Design the lid of a cylinder's belt case, which carries the cylinder above it and the drive beside it. Zero is the screw's axis on the lid's upper face; x points to the motor. A bearing ring, 52 mm outside and 44 bore, its edges chamfered 0.5 mm, stands 6 mm deep in the lid and presses down with up to 11.5 kN. The cylinder, 95 mm square, is pulled down by four M8 screws from below at (±37, ±37). The drive's plate, 120 mm square, centred at x 116, slides 1.5 mm each way and is clamped from above by M8 screws at ±48 mm about that centre. Pulley hubs of 40 mm reach up into the lid on both axes. Below is a frame covering x −83 to 177, y ±78, with walls from y ±60 outward, M8 screws at x −73, 47 and 167, y ±68, and 8 mm dowels at (−13, −68) and (107, 68). The belt runs 6 mm under the lid. We make 180 a year.

The full thrust lands on a narrow shoulder in the middle of a 120 mm span, and that sets the thickness. Treated as a simple beam only as wide as the cylinder, less the 52 mm seat, 22 mm of 6061 sees about 100 MPa. The cylinder clamped on top stiffens it further. The ring bears on the shoulder at about 26 MPa.

It is milled from plate and anodised. The screw's bore is 44 mm, 2 mm clear of the hub all round. The drive's opening is a slot, 50 mm wide and 3 mm longer than that, so its hub stays clear as the belt is tensioned.

The cylinder's four screws are sunk into the underside, because their 8 mm heads would otherwise foul the belt. The case's six screws are sunk from above, and the drive plate's edge passes 1 mm from the nearest two counterbores. Threads for the drive plate go right through.

The part in FreeCAD (millimetres):

```python
"""Case top. Here z = 0 is its underside; the brief's zero, on the upper face, is at z = 22."""

import FreeCAD as App
import Part
from FreeCAD import Vector

CLEAR = {4: 4.5, 5: 5.5, 6: 6.6, 8: 9, 10: 11, 12: 13.5}
COUNTERBORE = {4: (8, 4), 8: (14, 8.5), 10: (18, 10.5)}
DOWEL_SLIP = 8.03
LEAD_IN = 0.5


def corners(x, y):
    return [(-x, -y), (x, -y), (x, y), (-x, y)]


CASE_BACK, CASE_L, CASE_W, CASE_R, CASE_EDGE = 83, 260, 156, 3, 1.5
CASE_MID = CASE_L / 2 - CASE_BACK
LID_T = 22
CASE_SCREWS = [(CASE_MID + 120 * i, y) for i in (-1, 0, 1) for y in (-68, 68)]
CASE_DOWELS = [(CASE_MID - 60, -68), (CASE_MID + 60, 68)]
MOTOR_X, BELT_ADJUST = 116, 3
PORTS = corners(37, 37)
THRUST = (25, 52, 15)  # 7205 angular contact pair
RING_BORE = 44
RING_SINK = 6
REDUCER_WAY = 50
MOUNT_SCREWS = corners(48, 48)
MIDDLE = [(0, 0)]


def top(z):
    return z, Vector(0, 0, -1)


def under(z):
    """A face that looks down. Spots on it keep their x and y."""
    return z, Vector(0, 0, 1)


def holes(shape, face, spots, *steps, lead_in=0):
    """Holes sunk into a face, each step a diameter and a depth."""
    z, inward = face
    for x, y in spots:
        spot = Vector(x, y, z)
        for d, depth in steps:
            shape = shape.cut(Part.makeCylinder(d / 2, depth, spot, inward))
        if lead_in:
            r = steps[0][0] / 2
            shape = shape.cut(Part.makeCone(r + lead_in, r, lead_in, spot, inward))
    return shape


def screw_hole(size, through):
    return COUNTERBORE[size], (CLEAR[size], through)


def case_plate(thickness):
    block = Part.makeBox(CASE_L, CASE_W, thickness, Vector(-CASE_BACK, -CASE_W / 2, 0))
    uprights = [e for e in block.Edges if abs(e.CenterOfMass.z - thickness / 2) < 0.01]
    return block.makeFillet(CASE_R, uprights)


def slot(x, separation, width, height):
    a, b, r = x - separation / 2, x + separation / 2, width / 2
    outline = Part.Wire([
        Part.LineSegment(Vector(a, -r, 0), Vector(b, -r, 0)).toShape(),
        Part.Arc(Vector(b, -r, 0), Vector(b + r, 0, 0), Vector(b, r, 0)).toShape(),
        Part.LineSegment(Vector(b, r, 0), Vector(a, r, 0)).toShape(),
        Part.Arc(Vector(a, r, 0), Vector(a - r, 0, 0), Vector(a, -r, 0)).toShape(),
    ])
    return Part.Face(outline).extrude(Vector(0, 0, height))


MOUNT_THREADS = [(MOTOR_X + x, y) for x, y in MOUNT_SCREWS]

plate = case_plate(LID_T)
piece = plate.makeChamfer(CASE_EDGE, [e for e in plate.Edges if abs(e.CenterOfMass.z - LID_T) < 0.01])
piece = holes(piece, top(LID_T), MIDDLE, (THRUST[1], RING_SINK), (RING_BORE, LID_T), lead_in=LEAD_IN)
piece = piece.cut(slot(MOTOR_X, BELT_ADJUST, REDUCER_WAY, LID_T))
piece = holes(piece, top(LID_T), MOUNT_THREADS, (8, LID_T))
piece = holes(piece, top(LID_T), CASE_SCREWS, *screw_hole(8, LID_T))
piece = holes(piece, under(0), PORTS, *screw_hole(8, LID_T))
piece = holes(piece, under(0), CASE_DOWELS, (DOWEL_SLIP, LID_T), lead_in=LEAD_IN)

result = piece.removeSplitter()
Part.show(result)
```
